Bottom plate of a small syringe pump. It carries the ball screw's thrust and the motor that drives the screw by belt. Datum: back of the face plate (x), mid-plane (y), the plate's underside (z); mm.

- Screw axis: x -20, y 7.5, in two 626 bearings (19 x 6 x 6) one above the other. A sheet retainer holds them from below with M3 screws 13.5 either side in x.
- Thrust: 149 N at worst, both ways.
- Motor: NEMA 17, above the plate, shaft down, nominally 48.6 behind the screw. Pilot 22, M3 threads 31 apart and 4.5 deep. The belt needs tightening.
- Motor pulley: its 16 mm hub reaches 2.5 above the underside.
- Face plate: M3 at y ±16, 3 mm dowels at y ±24, z 7.
- Side sheets at y ±29.5: M3 at x -20, z 7.
- Four M4 feet: x -9 and -96, y ±23.
- One a year.

One block holds both screw and motor, so belt pull stays inside it. It is milled from 6061, 102 x 59 x 14 mm, and anodised black.

The thickness comes from the bearings. Two 626s fill a 12 mm seat bored from below, and a 2 mm lip with a 15 mm opening takes the upward thrust; the retainer takes the downward. The seat is 18.98 mm, a light press for the outer rings.

Under the motor 14 mm would be in the way. The pulley's hub needs room, and M3 x 8 screws must reach the motor. I mill the underside away from x -90 to -40 and leave a 4 mm web, so the screws enter the motor by 4 of its 4.5 mm. The pilot's window and the four screw holes are slots with 3 mm of travel, which tightens the belt.

Dowels are pressed into reamed holes 4.5 deep, so the screw's position doesn't depend on screw clearance.

The part in CadQuery (millimetres):

```python
"""Lower plate. Holds the screw's thrust bearings and, in slots that tighten the belt, its motor.

Here z = 0 is where the pump's feet stand, 25 below the plate's underside.
"""

import cadquery as cq

SIDES = (-1, 1)

PITCH = {2: 0.4, 3: 0.5, 4: 0.7, 5: 0.8}
CLEARANCE = {2: 2.4, 3: 3.4, 4: 4.5, 5: 5.5}
LEAD_IN = 0.5
PUMP_W = 65
SIDE_T = 3
INNER_W = PUMP_W - 2 * SIDE_T
SCREW_X = -20
SCREW_Y = 7.5
LOWER_Z, LOWER_T, LOWER_L, LOWER_WEB, PULLEY_ROOM = 25, 14, 102, 4, (-90, -40)
BEARING_W = 6
BEARING_LIP = 15
BEARING_SEAT = 18.98
RETAINER_SCREW = 13.5
BELT_CENTRES = 48.58
MOTOR_X = SCREW_X - BELT_CENTRES
NEMA17 = dict(side=42.3, length=20, cap=6, holes=31, pilot=22, shaft=5, reach=24, rear=12)
BELT_TAKE_UP = 3
MOTOR_WINDOW = 23
DOWEL_D = 3
DOWEL_Y = 24
DOWEL_SEAT = 4.5
DOWEL_DRILL, DOWEL_DRILL_DEPTH = DOWEL_D - 0.1, DOWEL_SEAT + 0.6
FOOT_PLACES = [(x, s * 23) for x in (-9, 6 - LOWER_L) for s in SIDES]
MOTOR_HOLES = [(MOTOR_X + s * NEMA17["holes"] / 2, SCREW_Y + t * NEMA17["holes"] / 2) for s in SIDES for t in SIDES]
BLOCK_THREAD = 7  # depth of the M3 threads in the pump's blocks


def drilled(part, face, points, d, depth):
    """Blind holes into a face, given as a workplane that looks out of the part."""
    return part.cut(face.pushPoints(points).circle(d / 2).extrude(-depth))


def tapped(part, face, points, size, depth):
    """Blind threads, drilled three pitches deeper."""
    part = drilled(part, face, points, size, depth)
    return drilled(part, face, points, size - PITCH[size], depth + 3 * PITCH[size])


def doweled(part, face, points):
    """Blind, and reamed H7."""
    part = drilled(part, face, points, DOWEL_D, DOWEL_SEAT)
    return drilled(part, face, points, DOWEL_DRILL, DOWEL_DRILL_DEPTH)


top = LOWER_Z + LOWER_T
middle = LOWER_Z + LOWER_T / 2

pulley_room = cq.Workplane("XY", origin=(PULLEY_ROOM[0], 0, LOWER_Z)).box(
    PULLEY_ROOM[1] - PULLEY_ROOM[0], INNER_W, LOWER_T - LOWER_WEB, centered=(False, True, False)
)
openings = (
    cq.Workplane("XY", origin=(0, 0, LOWER_Z))
    .pushPoints([(MOTOR_X, SCREW_Y)])
    .slot2D(BELT_TAKE_UP + MOTOR_WINDOW, MOTOR_WINDOW)
    .pushPoints(MOTOR_HOLES)
    .slot2D(BELT_TAKE_UP + CLEARANCE[3], CLEARANCE[3])
    .pushPoints([(SCREW_X, SCREW_Y)])
    .circle(BEARING_LIP / 2)
    .extrude(LOWER_T)
)
bearing_seat = (
    cq.Workplane("XY", origin=(SCREW_X, SCREW_Y, LOWER_Z))
    .circle(BEARING_SEAT / 2)
    .extrude(2 * BEARING_W)
)
feet = cq.Workplane("XY", origin=(0, 0, LOWER_Z)).pushPoints(FOOT_PLACES).circle(4 / 2).extrude(LOWER_T)

plate = (
    cq.Workplane("XY", origin=(-LOWER_L, 0, LOWER_Z))
    .box(LOWER_L, INNER_W, LOWER_T, centered=(False, True, False))
    .cut(pulley_room)
    .cut(openings)
    .cut(bearing_seat)
    .faces("<Z")
    .edges("%CIRCLE")
    .chamfer(LEAD_IN)
    .cut(feet)
)

# On the underside, local x runs along y and local y along x.
underside = cq.Workplane("YX", origin=(SCREW_X, SCREW_Y, LOWER_Z))
front = cq.Workplane("YZ", origin=(0, 0, middle))
right = cq.Workplane("XZ", origin=(SCREW_X, -INNER_W / 2, middle))
left = cq.Workplane("ZX", origin=(SCREW_X, INNER_W / 2, middle))

plate = tapped(plate, underside, [(0, s * RETAINER_SCREW) for s in SIDES], 3, BLOCK_THREAD)
plate = tapped(plate, front, [(s * 16, 0) for s in SIDES], 3, BLOCK_THREAD)
for side in (right, left):
    plate = tapped(plate, side, [(0, 0)], 3, BLOCK_THREAD)
plate = doweled(plate, front, [(s * DOWEL_Y, 0) for s in SIDES])

result = plate
```
